On each flank of a toy robot a small hollow tube, like a lamp or nozzle, sits on a handle and can be turned to any angle from straight up, through outward, to straight down.

- Handle: a bar 3.2 mm in diameter, with 5.8 mm of length free between its open end and a shoulder.
- The bar runs along the robot's flank, whose flat face lies 3.9 mm from the bar's centre. The tube must clear it when it points up or down.
- The tube points square to the bar. It should reach 10 to 15 mm from the bar's centre and look open at the end.
- It stays at the angle the child sets. If it is knocked with 10 N it may turn or come off, but not break.
- It goes on over the bar's open end.
- Two per robot, so 100,000 a year.

Friction on the bar has to hold the angle. The ring is bored to 3.14 mm, 0.06 mm tight on the bar, and is open on the side away from the tube. This gap, 2.7 mm at its narrowest, lets the arms spring, so the grip depends less on exact size. A closed ring would have to stretch. The arms are about 1.1 mm thick. At 3.2 mm long the ring fits easily on the 5.8 mm of free bar.

The tube is 6 mm across, which leaves 0.9 mm to the flank, and ends 12 mm from the bar's centre. A cone joins it to the ring without a sharp step. Its 3.0 mm bore is 7 mm deep, which makes it look open and leaves an even 1.5 mm wall.

A knock across the bar at the tube's end turns the piece on its bar. A knock along the bar cannot turn it, and bends the neck where the cone meets the ring. There 10 N at 9.7 mm gives 97 N mm, about 24 MPa in a section 3.45 mm across, and ABS bears about 40 MPa. Such a knock can also prise the ring off the bar. Each arm then opens by 0.25 mm. Only about 3.1 mm of it can bend, from the cone's edge to the gap, so the strain is 1.5 × 1.13 × 0.25 / 3.1², about 4.4%. ABS takes that for a moment without breaking, but it is past yield, so the arms may stay slightly open and grip less. The first mouldings must be prised off and put back, to see whether they still hold their angle. It is injection moulded in ABS, with one slide for the tube's bore.

CAD program (build123d, mm):

```python
"""Clip tube. A clip about z with a tube toward +x."""

from functools import cache
from build123d import *

STUD_BORE = 3.0
BORE = 3.14
CUT = Mode.SUBTRACT


@cache
def turned(*profile):
    """A body of revolution about z from (radius, z) points."""
    with BuildPart() as body:
        with BuildSketch(Plane.XZ):
            Polygon(*profile, align=None)
        revolve(axis=Axis.Z)
    return body.part


with BuildPart() as body:
    with BuildSketch():
        Circle(2.7)
    extrude(amount=1.6, both=True)
    with Locations(Plane.YZ):
        add(turned((0, 2), (1.5, 2), (3, 4), (3, 12), (STUD_BORE / 2, 12), (STUD_BORE / 2, 5), (0, 5)))
    with BuildSketch():
        Circle(BORE / 2)
        Polygon((0, -1.3), (0, 1.3), (-3, 1.5), (-3, -1.5), align=None)
    extrude(amount=2, both=True, mode=CUT)

result = body.part
```
